Six red lamps in a robot's face should show when lit and vanish when dark, behind a cover that lies in a recess 0.6 mm deep in the painted ABS head. Taking the lower of two 1.8 mm locating holes as zero, the other is 12.4 mm above it, through a wall of 1.2 mm; the recess is about 16.7 mm high in the middle, from 2.1 mm below zero, narrows to some 10 mm at its ends, and wraps about 14 mm back round each cheek, stopping short of the head's widest line. At its top it opens into a channel, 9.6 mm wide and, like the recess, 0.6 mm deep, that runs up over the brow. The lamps shine through holes at 0 and ±5.5 mm across, 3.6 and 8.8 mm up, the robot falls on its face now and then, and 20,000 covers are needed a year.

The cover must be clear enough for the lamps, dark enough to hide them, and tough. Tinted polycarbonate, injection moulded, does all three; acrylic would crack sooner in a fall.

It follows the head's curve and is about 1.1 mm thick. Of that, 0.6 mm fills the recess and 0.5 mm stands proud, so it reads as a separate visor. Round its edge, except at the top where the channel runs on, it leaves 0.2 mm, which takes up the paint and the scatter of both mouldings.

Two 1.6 mm pegs on the back enter the locating holes and reach 0.6 mm beyond the wall. They set the place while glue holds the cover, so no screw shows on the face.

Because the band ends before the head's widest line, it has no undercut. It leaves the mould straight forward, and is pushed onto the face the same way.

The model, in CadQuery:

```python
"""Visor. x runs across, y up and z forward; the brief's zero, the lower locating hole, is at x = 0, y = 93.2."""

import math
import cadquery as cq

HEAD_SEAM = -4.5
HEAD_ROWS = [  # height, half width, front, back
    (84, 17.4, 23.5, -17), (89, 15.2, 22.8, -16.4), (94, 13.9, 22.6, -15.8), (99, 13.6, 22.4, -15.1),
    (104, 13.1, 21.3, -14.3), (108, 12, 19.2, -13.3), (112, 9.3, 15.5, -11.2), (115, 6, 11, -8.6),
]
HEAD_LOW, HEAD_TOP, HEAD_STRIP = 86, 113.5, 4.6
VISOR_BAND = [(4.8, 91.3), (15, 96.5), (15, 103.3), (4.8, 107.6)]
VISOR_END = 9
CROWN_SLOPE = 2
VISOR_PEGS = [(0, 93.2), (0, 105.6)]


def both(half):
    """The outline whose right half is given, from below upward."""
    return [*half, *((-x, y) for x, y in reversed(half))]


def across(profile, half=60):
    """A side view, given as (y, z), drawn out along x."""
    return cq.Workplane("YZ").workplane(offset=-half).polyline(profile).close().extrude(2 * half)


def head_section(row, inset):
    """The head's outline at one height: a flat strip in front and behind, and cheeks that are widest at the seam."""
    y, half, front, back = row[0], row[1] - inset, row[2] - inset, row[3] + inset
    strip = HEAD_STRIP * (row[1] / HEAD_ROWS[3][1]) ** 0.5 - inset * 0.3
    edges = [cq.Edge.makeLine(cq.Vector(-strip, y, z), cq.Vector(strip, y, z)) for z in (front, back)]
    for s in (-1, 1):
        for z, full in ((front, 0.72), (back, 0.6)):
            depth = z - HEAD_SEAM
            edges.append(cq.Edge.makeBezier([
                cq.Vector(s * half, y, HEAD_SEAM),
                cq.Vector(s * (half - 0.03 * abs(depth) * full), y, HEAD_SEAM + depth * full),
                cq.Vector(s * (strip + (half - strip) * 0.6), y, HEAD_SEAM + depth * 0.87),
                cq.Vector(s * strip, y, z),
            ]))
    return cq.Wire.assembleEdges(edges)


def head_body(inset=0.0):
    """The head's form, seen from the front; with an inset, the room inside it, open below."""
    steep = (1.05, 1.05, 1, 1, 1.05, 1.1, 1.25, 1.4)
    form = cq.Solid.makeLoft([head_section(row, inset * k) for row, k in zip(HEAD_ROWS, steep)])
    top, low = HEAD_TOP - inset, HEAD_LOW - (inset > 0)
    return cq.Workplane(obj=form).intersect(across([
        (low, HEAD_SEAM), (low + 0.6, 30),
        (top - (30 - HEAD_SEAM) * math.tan(math.radians(CROWN_SLOPE)), 30),
        (top, HEAD_SEAM), (top - 1, -25), (low + 0.4, -25),
    ]))


visor_band = cq.Workplane("XY").workplane(offset=VISOR_END).polyline(both(VISOR_BAND)).close().extrude(30 - VISOR_END)

pegs = (
    cq.Workplane("XY").workplane(offset=14)
    .pushPoints(VISOR_PEGS).circle(0.8).extrude(12)
    .intersect(head_body())
    .cut(head_body(2.4))
)

visor = head_body(-0.5).cut(head_body(0.6)).intersect(visor_band).union(pegs)

result = visor
```
